In the gripper, a syringe plunger drives two short links that open and shut the fingers. Your piece is the lower half of the clamp on the plunger's end; an upper half lies 1 mm above it.

The thumb disc's centre is the datum, with x pointing forward, away from the syringe.

- The disc is 11.5 mm across and 1.6 mm thick. Behind it the plunger is a cross of ribs, 1 mm thick: one rib lies between the halves, the other stands upright through both.
- A 2.3 mm tapping screw from above draws the halves together at x = 4.5, tight on a nylon spacer 5 mm across and 1 mm thick.
- The links turn under you on 2.5 mm tapping screws at x = 9, y = ±3.8.
- At full opening, two screw heads 5 mm across come inward beside you. They must be stopped with their centres 12 mm from the axis.

Force is up to 10.3 N pushing and 6 N pulling. Quantity: 20,000 a year.

The plate has to catch a disc, carry two link pins and act as a stop, all in one plane. It is laser-cut from 2.5 mm plywood.

A T-shaped slot takes the plunger. The crossbar, 1.8 x 12 mm, holds the thumb disc both ways. A 1.2 mm slit runs from it to the rear edge for the upright rib. Behind the crossbar 3.1 mm of wood takes the pull, and the solid front takes the larger push.

The width follows from the stop: 12 mm less the head's 2.5 mm radius is 9.5 mm a side, so the plate is 19 mm wide with straight flanks. It runs from 4 mm behind the disc's centre to 13.5 mm ahead, which puts 3.6 mm of wood in front of the link pins' holes.

All three holes are 1.8 mm pilots, so the clamp screw and both link screws cut their own thread. The corners are rounded to 2 mm.

The part in OpenSCAD (millimetres):

```openscad
// Crosshead plate. Its underside is at z = 0, 3 mm below the thumb disc's centre.

$fn = 96;

PLY = 2.5;              // model makers' basswood plywood
SMALL_PILOT = 1.8;
FLANGE_SLOT = 1.8;
WORK_SLOT_L = 12;
END_BODY = 8;
END_SLIT = 1.2;
END_R = 2;
CROSSHEAD_W = 19;       // its sides stop the fingers' screw heads 20 degrees before the links would lock
CROSSHEAD_SCREW = 4.5;
CROSSHEAD_PIN = [9, 3.8];
CROSSHEAD_NOSE = 4.5;

screw_hole = SMALL_PILOT;
eps = 0.01;

// Its children and their mirror image in the X axis.
module both() {
    children();
    mirror([0, 1]) children();
}

// A T slot for a plunger's thumb disc and rib, and the hole for the screw that clamps a pair of plates.
module thumb_catch(screw_at, screw_hole) {
    square([FLANGE_SLOT, WORK_SLOT_L], center = true);
    translate([-END_BODY / 2 - eps, -END_SLIT / 2])
        square([END_BODY / 2 + eps, END_SLIT]);
    translate([screw_at, 0]) circle(d = screw_hole);
}

module plan() {
    difference() {
        translate([-END_BODY / 2, -CROSSHEAD_W / 2])
            offset(r = END_R) offset(delta = -END_R)
                square([END_BODY / 2 + CROSSHEAD_PIN[0] + CROSSHEAD_NOSE, CROSSHEAD_W]);
        thumb_catch(CROSSHEAD_SCREW, screw_hole);
        both() translate(CROSSHEAD_PIN) circle(d = SMALL_PILOT);
    }
}

linear_extrude(height = PLY) plan();
```
